On a 25 kg walking robot, this part joins the left foot's plate to the front of the ankle and takes the push of the link that rolls the foot. From the ankle's centre (x outward, y back, z up), the plate's top is at z = −26, spanning x −44 to 36 and y −102 to 72; a Ø10 journal on the y axis reaches from y = −49 to −57.5 and turns in a flanged bush, Ø12 outside, 9 mm long, with a flange of Ø18 × 1; the link's ball, 11 mm long on x with a 4 mm bore, is centred at (−29, −14, 0) in an eye of 8.5 mm radius. The journal loads it with up to 1,030 N, the link pulls or pushes with up to 1,540 N, and kicks from the front must not reach its eye. One per robot, 100 a year.

Journal and ball must keep their places to each other under load, so tower, posts and base are one piece, milled from 7075-T6.

The tower is 8 mm thick, the length of bush behind the flange, and leaves 4 mm of wall round the Ø12 bore. Two posts, 4 and 5 mm thick, hold both ends of a 4 mm pin through the ball. The 11.8 mm between them takes the 11 mm ball with a little play. Half the link's force on the thinner post is 770 N / (4 × 4 mm) = 48 MPa.

The base is 8 mm thick, enough for four M4 threads that take screws from under the plate. Its top at z = −18 stays 9.5 mm below the link's eye. It covers only the ground between tower and posts, and 10.5 mm behind the posts for the rearmost screw.

In front of the link a lug rises to z = 12.5 to take the kicks. The eye, 4.5 mm wide, reaches z = 8.5. A lug 5 mm lower would peak at z = 7.5, and its round top would fall to 4.8 at the eye's inner edge, so up to 3.7 mm of the eye would lie open to a kick. At its present height the lug still reaches z = 9.8 there, 1.3 mm above the eye.

The model, in FreeCAD:

```python
"""Left foot bracket."""

import FreeCAD as App
import Part
from FreeCAD import Vector

ANKLE_HEIGHT = 33
LEAD_IN = 0.4
PRESS = 0.02
LINK_INSIDE, LINK_AHEAD, POSTS, LINK_PIN = 29, 14, ((-10.3, -6.3), (5.5, 10.5)), (4, 20)  # the link's lower ball, from the ankle's centre, and the two posts beside it
NOSE_JOURNAL = 10
TOWER_BACK = -50
TOWER_FRONT = -58
TOWER_R = 10
FOOT_T = 4
SOLE_T = 3
FOOT_TOP = -ANKLE_HEIGHT + FOOT_T + SOLE_T
FOOT_BASE = FOOT_TOP + 8
BRACKET_SCREWS = [(3, -45), (-25, -45), (-25, -25), (-25, -4)]
X = Vector(1, 0, 0)
Y = Vector(0, 1, 0)
Z = Vector(0, 0, 1)


def outline(start, *steps):
    """A face bounded by lines to points and arcs to (via, end) pairs; the last step returns to the start."""
    edges = []
    for step in steps:
        if isinstance(step, tuple):
            via, end = step
            edges.append(Part.Arc(start, via, end).toShape())
        else:
            end = step
            edges.append(Part.LineSegment(start, end).toShape())
        start = end
    return Part.Face(Part.Wire(edges))


def blend(solid, radius, *centres):
    """Rounds the solid's edges that have their middles at the points."""
    edges = [e for e in solid.Edges if any(e.CenterOfMass.distanceToPoint(c) < 0.01 for c in centres)]
    return solid.makeFillet(radius, edges)


def make_left_foot_bracket():
    lug, crown, posts = (-33, -18), 5, [(start - LINK_INSIDE, end - LINK_INSIDE) for start, end in POSTS]  # the lug's flanks, and the centre height of its round top
    depth = TOWER_BACK - TOWER_FRONT

    # the lug guards the roll link, up to the top of its eye
    wall = outline(
        Vector(lug[0], TOWER_BACK, FOOT_TOP),
        Vector(TOWER_R, TOWER_BACK, FOOT_TOP),
        Vector(TOWER_R, TOWER_BACK, 0),
        (Vector(0, TOWER_BACK, TOWER_R), Vector(-TOWER_R, TOWER_BACK, 0)),
        Vector(-TOWER_R, TOWER_BACK, -9),
        Vector(lug[1], TOWER_BACK, -9),
        Vector(lug[1], TOWER_BACK, crown),
        (Vector(sum(lug) / 2, TOWER_BACK, crown + (lug[1] - lug[0]) / 2), Vector(lug[0], TOWER_BACK, crown)),
        Vector(lug[0], TOWER_BACK, FOOT_TOP),
    ).extrude(Y * -depth)
    middle = (TOWER_BACK + TOWER_FRONT) / 2
    wall = blend(wall, 2, Vector(-TOWER_R, middle, -9), Vector(lug[1], middle, -9))
    wall = wall.cut(Part.makeBox(-TOWER_R - lug[0], 1, crown + TOWER_R - FOOT_TOP, Vector(lug[0], TOWER_FRONT, FOOT_TOP)))  # the tower stands proud of the lug

    corners = [
        (lug[0], TOWER_BACK),
        (TOWER_R, TOWER_BACK),
        (TOWER_R, -39),
        (posts[1][1], -39),
        (posts[1][1], 2),
        (lug[0], 2),
        (lug[0], -LINK_AHEAD + 5.5),
        (posts[0][0], -LINK_AHEAD + 5.5),
        (posts[0][0], -LINK_AHEAD - 5.5),
        (lug[0], -LINK_AHEAD - 5.5),
    ]
    points = [Vector(x, y, FOOT_TOP) for x, y in corners]
    base = Part.Face(Part.makePolygon(points + points[:1])).extrude(Z * (FOOT_BASE - FOOT_TOP))
    middle = (FOOT_TOP + FOOT_BASE) / 2
    base = blend(base, 6, Vector(posts[1][1], -39, middle))
    base = blend(base, 5.5, Vector(lug[0], -LINK_AHEAD - 5.5, middle), Vector(lug[0], -LINK_AHEAD + 5.5, middle))

    holders = []
    for start, end in posts:  # they hold both ends of the pin in the roll link's lower ball
        post = outline(
            Vector(start, -LINK_AHEAD - 4, 0),
            Vector(start, -LINK_AHEAD - 5.5, FOOT_BASE + 6),
            Vector(start, -LINK_AHEAD - 5.5, FOOT_BASE),
            Vector(start, -LINK_AHEAD + 5.5, FOOT_BASE),
            Vector(start, -LINK_AHEAD + 5.5, FOOT_BASE + 6),
            Vector(start, -LINK_AHEAD + 4, 0),
            (Vector(start, -LINK_AHEAD, 4), Vector(start, -LINK_AHEAD - 4, 0)),
        ).extrude(X * (end - start))
        pin = Part.makeCylinder((LINK_PIN[0] - PRESS) / 2, end - start, Vector(start, -LINK_AHEAD, 0), X)
        holders.append(post.cut(pin))

    part = wall.multiFuse([base] + holders).removeSplitter()

    # the nose journal's seat, with its lead-in
    radius = (NOSE_JOURNAL + 2) / 2
    back = Vector(0, TOWER_BACK, 0)
    part = part.cut(Part.makeCylinder(radius, depth, back, -Y))
    part = part.cut(Part.makeCone(radius + LEAD_IN, radius, LEAD_IN, back, -Y))
    for x, y in BRACKET_SCREWS:
        part = part.cut(Part.makeCylinder(2, FOOT_BASE - FOOT_TOP, Vector(x, y, FOOT_TOP)))
    return part.removeSplitter()


result = make_left_foot_bracket()
Part.show(result)
```
